Every group in class writes its name on a card that stands in front of its robot. It should lean there loosely and lift away before the robot drives.

What it leans on is an upright steel plate, flat from about 23 to 56 mm above the floor and 62 mm wide near its top. The card's lower edge rests on the floor or table. Light cells look forward from about 70 mm above the floor, and the card must not shade them. It should take a felt pen and survive handling by pupils. Quantity: 2,000 a year, one with each robot.

Foam board takes a felt pen, stands stiffly and weighs little. A steel-rule die cuts the plain outline.

The height follows from the light cells and the steel plate. At 54 mm long and leaning 14°, the card touches the plate 54 × cos 14° = 52 mm up, on its flat part. Its front top edge is at about 53 mm, well below the cells.

The width is 58 mm, a little less than the plate, for a writing area of about 31 cm². Thickness is 4 mm and the corners have a 0.5 mm radius.

Nothing fastens it. The card stands on its rear lower edge, and its weight acts 27 mm up the card and 2 mm in front of its back face. Even against a frictionless plate, the lower edge needs a friction coefficient of only (27 × sin 14° − 2 × cos 14°)/52 = 0.09 to stay put. On a very slick table it may slide.

CAD program (FreeCAD, mm):

```python
"""Card, drawn lying flat. The origin is the middle of its back face, which leans on the plate; y runs up the card and z toward the reader."""

import FreeCAD as App
import Part
from FreeCAD import Vector

PAD_CORNER = 0.5
CARD_W = 58
CARD_H = 54
CARD_T = 4

block = Part.makeBox(CARD_W, CARD_H, CARD_T, Vector(-CARD_W / 2, -CARD_H / 2, 0))
corners = [e for e in block.Edges if e.BoundBox.ZLength > CARD_T / 2]
result = block.makeFillet(PAD_CORNER, corners)
Part.show(result)
```
